The upward travel of a vehicle's sprung drive wheel has to end against a solid stop, fixed to a 10 mm thick upright plate. From the upright's outer face, the moving carrier plate occupies 29 to 39 mm and the tyre begins at 62 mm; two 9 mm holes in the upright, 36 mm apart, lie 10 mm above the height at which the carrier's flat top edge must halt. If the castors lift off a hump, half the loaded vehicle rests on the wheel, and the 2600 N that its springs don't take bear upwards on this stop; 120 are needed a year, for dry indoor use.

The carrier strikes 34 mm out from the upright, so this is a short, stout cantilever. I saw it from S235 flat bar and plate it with zinc.

It is 40 mm deep, which covers the carrier's whole thickness and leaves 22 mm to the tyre. A height of 20 mm puts its underside at the required level when the screws pass through its middle.

The moment is 2600 × 34 = 88 N m. With a width of 52 mm the root sees about 26 MPa. The screws decide more: the block pries about its top edge, 10 mm above them, so each M8 is pulled with about 4.4 kN. That is well within what a tightened M8 screw holds.

The two threads are blind, 14 mm deep, and enter from the upright's side. M8 × 20 screws through the 10 mm plate engage by 10 mm, and no heads stand in the carrier's way.

CAD program (build123d, mm):

```python
"""Limit block."""

from build123d import *

BLOCK_W = 52
BLOCK_SCREWS = 36
BLOCK_TAP = 14
LIMIT_H, LIMIT_DEPTH = 20, 40
HIGH = (Align.CENTER, Align.CENTER, Align.MAX)


def tapped(plane, spots, d, depth):
    """Blind threads into the face under the plane, drilled on at the core size."""
    core, run_on = TAP_DRILL[d], 3 * PITCHES[d]
    with Locations(plane), Locations(*spots):
        Cylinder(d / 2, depth, align=HIGH, mode=Mode.SUBTRACT)
        Cylinder(core / 2, depth + run_on, align=HIGH, mode=Mode.SUBTRACT)
        with Locations((0, 0, -depth - run_on)):
            Cone(0, core / 2, 0.3 * core, align=HIGH, mode=Mode.SUBTRACT)


def block(xs, ys, zs, mode=Mode.ADD):
    with Locations((min(xs), min(ys), min(zs))):
        Box(abs(xs[1] - xs[0]), abs(ys[1] - ys[0]), abs(zs[1] - zs[0]), align=Align.MIN, mode=mode)


def shifted(spots, by):
    return [(u + by[0], v + by[1]) for u, v in spots]


def pair(step, at=(0, 0)):
    return shifted([(-step / 2, 0), (step / 2, 0)], at)


PITCHES = {3: 0.5, 4: 0.7, 5: 0.8, 6: 1, 8: 1.25, 10: 1.5, 12: 1.75}
TAP_DRILL = {3: 2.5, 4: 3.3, 5: 4.2, 6: 5, 8: 6.8, 10: 8.5, 12: 10.2}
depth = LIMIT_DEPTH
height = LIMIT_H

with BuildPart() as bar:
    block((0, depth), (-BLOCK_W / 2, BLOCK_W / 2), (0, height))
    tapped(Plane((0, 0, height / 2), (0, 1, 0), (-1, 0, 0)), pair(BLOCK_SCREWS), 8, BLOCK_TAP)

result = bar.part
```
